Behind the blades of a guillotine shear, eight arms on a turning tube hold up thin sheet, then swing down 64° to let the cut strip fall. Design one arm.

The datum is the tube's axis with the arm raised; y points rearward and z up.
- The tube is 60.3 mm in diameter.
- The sheet lies at z = 194. The arm carries it 4 to 8 mm lower, from y = 300 or less to y = 450 or more.
- A sagging front edge must be led up on to the arm.
- The arm passes through slots 20 mm wide in a stop bar and a cover.
- Lowered, it must clear a chute through (0, -81), (154, -170) and (344, -440), and shed strips that land on it at 30° or steeper.
- Load: 64 N, twice an even share of a 26 kg strip.
- 1,200 arms a year, for a dry workshop.

Everything the arm does happens in one plane, so it is a flat profile, laser cut from 7.94 mm S235 plate. That leaves 6 mm on each side in the 20 mm slots.

The top runs level at z = 188, 6 mm under the sheet, from y = 270 to 500. Ahead of it a ramp rises at about 28° from the tube and lifts a sagging edge. Swung down by 64°, the same ramp slopes at 36° and sheds strips.

The underside rises to 48 mm below the top at y = 290, so that the lowered arm clears the chute by 25 mm, and the depth tapers to 22 mm at the tip. With 64 N at the tip the stress is only about 4.5 MPa. Corners are rounded to 6 mm so that sheet doesn't catch.

At the root, an 84 mm ring with a 60.6 mm hole slides over the tube and leaves a full circle to weld.

CAD program (build123d, mm):

```python
"""Support arm. Raised, its top edge lies 6 under the sheet and the ramp leads a sagging sheet up; dropped, the ramp sheds offcuts at 36 degrees."""

from build123d import *

LEVEL = 800
WELD_FIT = 0.3  # play of a tube in a hole that it is welded into
SUPPORT_Z = 606
SUPPORT_D = 60.325
SUPPORT_ARM_T = 7.94
SUPPORT_RING_D = 84
SUPPORT_RAMP, SUPPORT_BELLY, SUPPORT_REACH = 270, 290, 500  # along an arm
SUPPORT_TOP, BELLY_H, TIP_H = LEVEL - 6 - SUPPORT_Z, 48, 22
UP = (0, 0, 1)
RIGHT = (1, 0, 0)


def facing(x, y, z, out=UP, across=None):
    """A place whose own z axis points along out."""
    across = across or (RIGHT if out[0] == 0 else (0, out[0], 0))
    return Plane((x, y, z), x_dir=across, z_dir=out).location


CUT_AWAY = Mode.SUBTRACT
STANDING = (Align.CENTER, Align.CENTER, Align.MIN)


def span(size):
    return size if isinstance(size, tuple) else (-size / 2, size / 2)


def rod(d, z0, z1, at=Location(), mode=Mode.ADD):
    """A cylinder from z0 to z1 along the z axis of one place or several."""
    with Locations(*[p * Pos(0, 0, z0) for p in (at if isinstance(at, list) else [at])]):
        Cylinder(d / 2, z1 - z0, align=STANDING, mode=mode)


def bore(d, z0, z1, at=Location()):
    rod(d, z0, z1, at, CUT_AWAY)


def prism(points, depth, plane=Plane.XY, mode=Mode.ADD, corner=0):
    """A polygon on a plane, extruded over a depth along its normal."""
    start, end = span(depth)
    with BuildSketch(plane.offset(start)) as sketch:
        Polygon(*points, align=None)
        if corner:
            fillet(sketch.vertices(), corner)
    extrude(sketch.sketch, end - start, dir=plane.z_dir, mode=mode)


ALONG_X = facing(0, 0, 0, RIGHT)

with BuildPart() as part:
    prism([(-17, 37), (18, -37), (SUPPORT_BELLY, SUPPORT_TOP - BELLY_H), (SUPPORT_REACH, SUPPORT_TOP - TIP_H),
           (SUPPORT_REACH, SUPPORT_TOP), (SUPPORT_RAMP, SUPPORT_TOP)], SUPPORT_ARM_T, Plane.YZ, corner=6)
    rod(SUPPORT_RING_D, -SUPPORT_ARM_T / 2, SUPPORT_ARM_T / 2, ALONG_X)
    bore(SUPPORT_D + WELD_FIT, -SUPPORT_ARM_T, SUPPORT_ARM_T, ALONG_X)

result = part.part
```
